A stove's burn rate is set by a flat valve that slides sideways in the stove's floor, behind the front wall. This lever moves it from outside. Datum: the pivot axis, with "ahead" toward the user.

- Pivot: a 7.9 mm shoulder.
- The valve has a slot 16.6 mm wide that opens 32 mm behind the pivot and ends 55 mm behind it. The valve travels 11.9 mm each way, where it meets stops.
- The lever lies in a pocket 4.3 mm deep: a 57 mm circle round the pivot, a 36 mm wide passage ahead and behind and, from 32 mm behind, the valve's own wider pocket.
- The front wall stands over the pocket 15 to 22 mm ahead of the pivot. As little air as possible may leak under it at any setting.
- The finger end must stay behind a ledge's edge 168 mm ahead, and move 30 to 70 mm in all.
- Moving the valve takes about 5 N; a hand may push 100 N against the stops.
- Warm, dry, ashy surroundings. 3,000 a year.

Flat and 4 mm thick, the lever fits its pocket with 0.3 mm to spare, so it can be laser cut from stainless 304 and tumbled, with no bends.

The inner end is a 16 mm disc, 43 mm behind the pivot. The valve's 11.9 mm then takes a 16° swing each way, and the disc stays within its slot. The finger disc sits 104 mm ahead and moves 57 mm.

A plain bar would leave most of the pocket open under the front wall. I give the lever a round hub, 56 mm across, which fills the 57 mm circle at every angle.

A 100 N push at the finger bends the arm most where it leaves the hub: 100 × 76 N·mm on a section 11.5 × 4 mm gives about 87 MPa, well under the steel's yield. The pivot hole is 8.4 mm, loose enough for soot.

CAD program (CadQuery, mm):

```python
"""Air lever."""

import cadquery as cq

LEVER_T = 4
LEVER_IN = 43
LEVER_OUT = 104
LEVER_HEAD = 16
LEVER_HUB = 56


def mirrored(half):
    """A closed outline from the points of its right half."""
    return [*half, *[(-x, y) for x, y in reversed(half)]]


bar = (
    cq.Workplane("XY")
    .polyline(mirrored([(5, -LEVER_OUT), (6, 0), (3.5, LEVER_IN)]))
    .close()
    .extrude(LEVER_T)
)
hub = cq.Workplane("XY").circle(LEVER_HUB / 2).extrude(LEVER_T)
head = cq.Workplane("XY").center(0, LEVER_IN).circle(LEVER_HEAD / 2).extrude(LEVER_T)
tip = cq.Workplane("XY").center(0, -LEVER_OUT).circle(10).extrude(LEVER_T)

lever = (
    bar.union(hub)
    .union(head)
    .union(tip)
    .edges("|Z")
    .edges(cq.selectors.BoxSelector((-7, -LEVER_OUT, 0), (7, LEVER_IN, LEVER_T)))
    .fillet(2)
    .faces(">Z")
    .workplane(origin=(0, 0, 0))
    .hole(2 * 4.2)
)

result = lever
```
